Cutting dust must not reach the ball guides inside a small height slide, one per robot, 400 a year. The slide's box is open at the front, and a flat steel shield travels up and down before that opening, 14 mm each way. We need something to close the gap between them that doesn't brake the motion.

Heights are from the tool axis. The opening is 78 mm wide, from −60 to +35, with 9 mm corner radii. The box's front face round it is 92 mm wide, from −70 to +45. The shield lies 2.5 mm in front of that face. It is 90 mm wide and reaches from −80 to +55 in mid-stroke. The carriage that bears it comes out through the opening. This is 72 mm wide, reaches from −46 to +21 in mid-stroke, and meets the opening's edge at either end of the stroke. Dry dust and a few sparks are to be expected. A fitter should be able to replace the piece without tools once the head is off.

The gap is fixed at 2.5 mm and the shield slides across it, so the seal has to be soft, dry and a little too thick. Wool felt of 3 mm, which chars under a spark where polyester would melt, is squeezed by 0.5 mm. It wipes the steel with little drag and needs no grease, which would hold dust.

The piece is a closed frame whose outer edge runs 6 mm outside the opening's edge all round. That makes it 90 mm wide, from −66 to +41, and it stays on the box's face with at least 1 mm to spare. At either end of the stroke the shield's edge just reaches the frame's outer edge, so the felt is always covered.

With a hole only as large as the opening, the carriage would have no room to the felt at both ends of the stroke, and would push a frame that is stuck on a little off. So the hole reaches from −61 to +36, which gives 1 mm of room and leaves 5 mm of felt above and below. At the sides the carriage has 3 mm of room anyway: there the hole is as wide as the opening, and the felt is 6 mm wide.

Self-adhesive felt needs no screws, and a fitter peels it off and sticks on a new one. Laser cutting suits 400 a year, as no cutting die has to be bought.

CAD program (FreeCAD, mm):

```python
"""Slide wiper, laid flat: heights from the tool axis run along y, and the glued side is at z = 0."""

import FreeCAD as App
import Part
from FreeCAD import Vector


def oblong(u0, u1, v0, v1, r, thickness):
    """A plate on z = 0 in the shape of a rounded rectangle."""
    plate = Part.makeBox(u1 - u0, v1 - v0, thickness, Vector(u0, v0, 0))
    corners = [e for e in plate.Edges if e.BoundBox.ZLength > thickness / 2]
    return plate.makeFillet(r, corners)


def inset(room, by):
    u0, u1, v0, v1, r = room
    return u0 + by, u1 - by, v0 + by, v1 - by, r - by


SLIDE_ROOM = (-39, 39, -60, 35, 9)
WIPER_HOLE = (-39, 39, -61, 36, 9)  # 1 beyond the opening above and below, where the carriage meets its edge
WIPER_THICKNESS = 3

part = oblong(*inset(SLIDE_ROOM, -6), WIPER_THICKNESS)
part = part.cut(oblong(*WIPER_HOLE, WIPER_THICKNESS))

result = part
Part.show(result)
```
